Each of two lithium packs on an underwater vehicle needs its own dry housing body, so two are made a year. The pack measures 74 x 62 x 182 mm with 7 mm corner radii, and at each end a 10 mm cradle floor and the 17 mm spigot of an end cap must fit in line with it; the caps carry two 3 mm O-rings for a 95 mm bore and are held by four M3 x 20 screws on a 102.5 mm circle at 45 degrees, through a 6 mm flange. The housing slides lengthwise through fixed rings of 110.6 mm bore whenever packs are changed, and works in salt water down to 25 m.

Both ends need a round, smooth seal bore, so the body is turned from 6061-T6 tube. Black anodising protects it from salt water and from wear in the rings.

- **Length:** 182 + 2 × (10 + 17) = 236 mm.
- **Bore:** the pack is 91 mm across its rounded corners, so 95 mm leaves about 2 mm all round.
- **Outside:** 110 mm slides in the rings with 0.6 mm of play.

The wall is 7.5 mm. Pressure needs far less, as 0.25 × 55 / 7.5 is only 1.8 MPa, but the M3 threads in the end faces leave just 2.25 mm on either side, and 1.5 mm at the mouth's cone.

Those threads are 16 mm deep. The screws reach 14 mm past the flange, so they catch before the second O-ring is in and can draw the cap home. A 20 degree cone at each mouth leads the rings in without cutting them.

The model, in build123d:

```python
"""Battery tube."""

import math
from build123d import *

DOWN = (Align.CENTER, Align.CENTER, Align.MAX)
PITCH = {3: 0.5, 4: 0.7, 5: 0.8, 6: 1.0, 8: 1.25, 10: 1.5, 12: 1.75, 16: 2.0}


def polar(r, angle, *z):
    return (r * math.cos(math.radians(angle)), r * math.sin(math.radians(angle)), *z)


def circle_of(r, count, start=0):
    return [polar(r, start + k * 360 / count) for k in range(count)]


CAN_D = 110
CAN_BORE = 95
CAN_L = 236
CAN_SEAL = dict(bore=CAN_BORE, length=17, cord=3, grooves=(3, 9.5))
CAN_SCREW_R = 51.25
CAP_THREAD = 16
CAN_SCREWS = circle_of(CAN_SCREW_R, 4, 45)


def rounded(corners, plane=Plane.XY):
    with BuildSketch(plane) as shape:
        with BuildLine():
            if any(r for x, y, r in corners):
                FilletPolyline(*[(x, y) for x, y, r in corners], radius=[r for x, y, r in corners], close=True)
            else:
                Polyline(*[(x, y) for x, y, r in corners], close=True)
        make_face()
    return shape.sketch


def turned(profile):
    revolve(rounded([(*p, 0)[:3] for p in profile], Plane.XZ), Axis.Z)


def on(points, z):
    return [Pos(x, y, z) for x, y in points]


def under(points, z):
    return [Pos(x, y, z) * Rot(180, 0, 0) for x, y in points]


def bore(places, d, depth):
    with Locations(*places):
        Cylinder(d / 2, depth, align=DOWN, mode=Mode.SUBTRACT)


def drill_depth(d, thread):
    return thread + 2.5 * PITCH[d]


def tap(places, d, thread):
    bore(places, d, thread)
    bore(places, d - PITCH[d], drill_depth(d, thread))


def lead_in(seal):
    """Radial and axial size of the 20 degree cone that an O-ring enters by."""
    return seal["cord"] / 4, round(seal["cord"] / 4 / math.tan(math.radians(20)), 1)


def tube_profile(d, seal, length, relief=None):
    r, (out, along) = seal["bore"] / 2, lead_in(seal)
    mouth = [(r + out, 0), (r, along)] + ([(r, relief[1]), (relief[0] / 2, relief[2])] if relief else [])
    return [(d / 2 - 0.5, 0), (d / 2, 0.5), (d / 2, length - 0.5), (d / 2 - 0.5, length), *[(x, length - z) for x, z in mouth], *mouth[::-1]]


CAN_PROFILE = tube_profile(CAN_D, CAN_SEAL, CAN_L)

with BuildPart() as tube:
    turned(CAN_PROFILE)
    tap(on(CAN_SCREWS, CAN_L) + under(CAN_SCREWS, 0), 3, CAP_THREAD)

result = tube.part
```
